A bulk grab's shell has a flat end plate whose upper corner stands free, well outside the arm that carries the shell. This part ties that corner to the arm.
- The arm's outer face and the end plate's inner face are parallel, 888 mm apart.
- Datum: the joint's centre on the arm. The joint on the end plate lies 145 mm nearer the grab's middle and 155 mm lower.
- Both neighbours are steel plate and can be welded.
- Cargo pushes the whole end plate outward with about 12 kN; the corner also gets knocked against hatch edges from either side.
- Salt air, dust, falling cargo.
- 160 a year.

The push is small, but knocks come from both sides, so I want a member that takes tension and compression alike. A 100 x 12 mm flat bar, with as much steel, would buckle at 36 kN. An 80 x 50 x 5 mm hollow section in S355 has an Euler load of roughly 1,000 kN over this length, so it would yield first, at about 410 kN, against 12 kN of cargo push.

The offsets give a centreline of √(888² + 145² + 155²) = 913 mm, leaning 13.4 degrees from square to the plates. Since the two plates are parallel, both ends get the same mitre. The piece is therefore sawn from stock at one saw setting, with no gussets or end plates, and its whole rim lies against each neighbour for a weld all round.

The model, in build123d:

```python
"""Brace. The origin is the middle of its centreline; x runs along the tube from the arm to the end plate, and +z is its upper side.
The brief's datum, the joint's centre on the arm, lies at x = -456.5."""

from build123d import *

CHEEK_T = 30
ARM_Y = 770
HALF_LENGTH = 1700
END_T = 12
BRACE_ROOT, BRACE_TIP, BRACE_W, BRACE_H, BRACE_WALL = Vector(530, 2060), Vector(385, 1905), 80, 50, 5
INSIDE_Y = HALF_LENGTH - END_T
BRACE_RUN = Vector(BRACE_TIP.X - BRACE_ROOT.X, INSIDE_Y - ARM_Y - CHEEK_T, BRACE_TIP.Y - BRACE_ROOT.Y)
BRACE_PLANE = Plane(origin=(0, 0, 0), x_dir=BRACE_RUN, z_dir=BRACE_RUN.cross(Vector(0, 0, 1).cross(BRACE_RUN)))
BRACE_CUT = BRACE_PLANE.to_local_coords(Vector(0, 1, 0))


def box_tube(w, h, wall, length):
    with BuildPart() as part:
        with BuildSketch(Plane.YZ):
            RectangleRounded(w, h, 1.5 * wall)
            RectangleRounded(w - 2 * wall, h - 2 * wall, 0.5 * wall, mode=Mode.SUBTRACT)
        extrude(amount=length / 2, both=True)
    return part.part


with BuildPart() as brace:
    add(box_tube(BRACE_W, BRACE_H, BRACE_WALL, BRACE_RUN.length + 2 * BRACE_W))
    for side in (-1, 1):
        split(bisect_by=Plane(origin=(side * BRACE_RUN.length / 2, 0, 0), z_dir=BRACE_CUT * -side))

result = brace.part
```
